A small camera looks into a dark optics box through a hole in its wall. Design the piece that holds it at the right distance.

- Datum: the wall's outer face, on the optical axis.
- Wall: 2 mm aluminium sheet with a 32 mm hole, and four 3.4 mm holes at ±17 mm both ways.
- Camera: 44 x 44 mm front face, with four M3 threads, 10 mm deep, at ±17 mm.
- Lens: 30 mm across, reaching 29 mm forward from the camera's face. Camera and lens weigh 165 g together.
- A filter wheel turns inside, its near face 12 mm in from the datum. The lens should come within 5 mm of it, but no nearer than 2 mm.
- No light may enter round the lens.
- Focus is locked beforehand, so the distance must not drift.
- 1,200 a year.

Distance decides this part. The lens reaches 29 mm forward and should end about 3 mm from the wheel, which is 9 mm inside the wall. The camera's face therefore stands 29 - 9 = 20 mm outside it.

Four separate spacers would hold that distance but leave the lens open to room light. A solid block closes it all round, so I mill one from aluminium 6061: 44 x 44 x 20 mm, matching the camera's outline, with 4 mm corners. Its two flat faces set the camera square to the wall.

The bore is 32 mm, like the wall's hole, and leaves 1 mm round the lens. Four 3.4 mm holes run right through. M3 x 30 screws from inside the box pass wall and block, 22 mm together, and hold 8 mm deep in the camera, so the mount needs no threads. Black anodising keeps the bore from reflecting.

The model, in build123d:

```python
"""Camera mount."""

from math import radians, tan
from build123d import *

SHEET = 2
CAMERA = 44
CAMERA_HOLES = 34
CAMERA_STAND = 20
BACK = (1, 0, 0)
UP = (0, 0, 1)
DOWN = (0, 0, -1)
STAND = (Align.CENTER, Align.CENTER, Align.MIN)
CUT = Mode.SUBTRACT


def grid(place, dx, dy, nx=2, ny=2):
    return [place * Pos(dx * (i - (nx - 1) / 2), dy * (j - (ny - 1) / 2)) for i in range(nx) for j in range(ny)]


FLIP = Rot(180, 0, 0)
CAMERA_SCREWS = grid(Pos(0, 0, -SHEET) * FLIP, CAMERA_HOLES, CAMERA_HOLES)


def pad(w, l, z0, z1, r=0, draft=0, at=(Pos(),), mode=Mode.ADD):
    """A rectangle at z0, extruded to z1; draft narrows it on the way."""
    with BuildPart() as one:
        with BuildSketch(Plane((0, 0, z0), BACK, UP if z1 > z0 else DOWN)):
            RectangleRounded(w, l, r) if r else Rectangle(w, l)
        extrude(amount=abs(z1 - z0), taper=draft)
    add([p * one.part for p in at], mode=mode)


def peg(d, z0, z1, draft=0, at=(Pos(),), mode=Mode.ADD):
    """A circle at z0, extruded to z1; draft narrows it on the way."""
    h = abs(z1 - z0)
    with Locations(*[p * Pos(0, 0, z0) * (Pos() if z1 > z0 else FLIP) for p in at]):
        Cone(d / 2, d / 2 - h * tan(radians(draft)), h, align=STAND, mode=mode) if draft else Cylinder(d / 2, h, align=STAND, mode=mode)


def holes(d, places, depth=7):
    peg(d, 0, -depth, at=places, mode=CUT)


with BuildPart() as mount:
    pad(CAMERA, CAMERA, 0, CAMERA_STAND, 4)
    peg(32, 0, CAMERA_STAND, mode=CUT)
    holes(3.4, CAMERA_SCREWS, CAMERA_STAND + SHEET)

result = mount.part
```
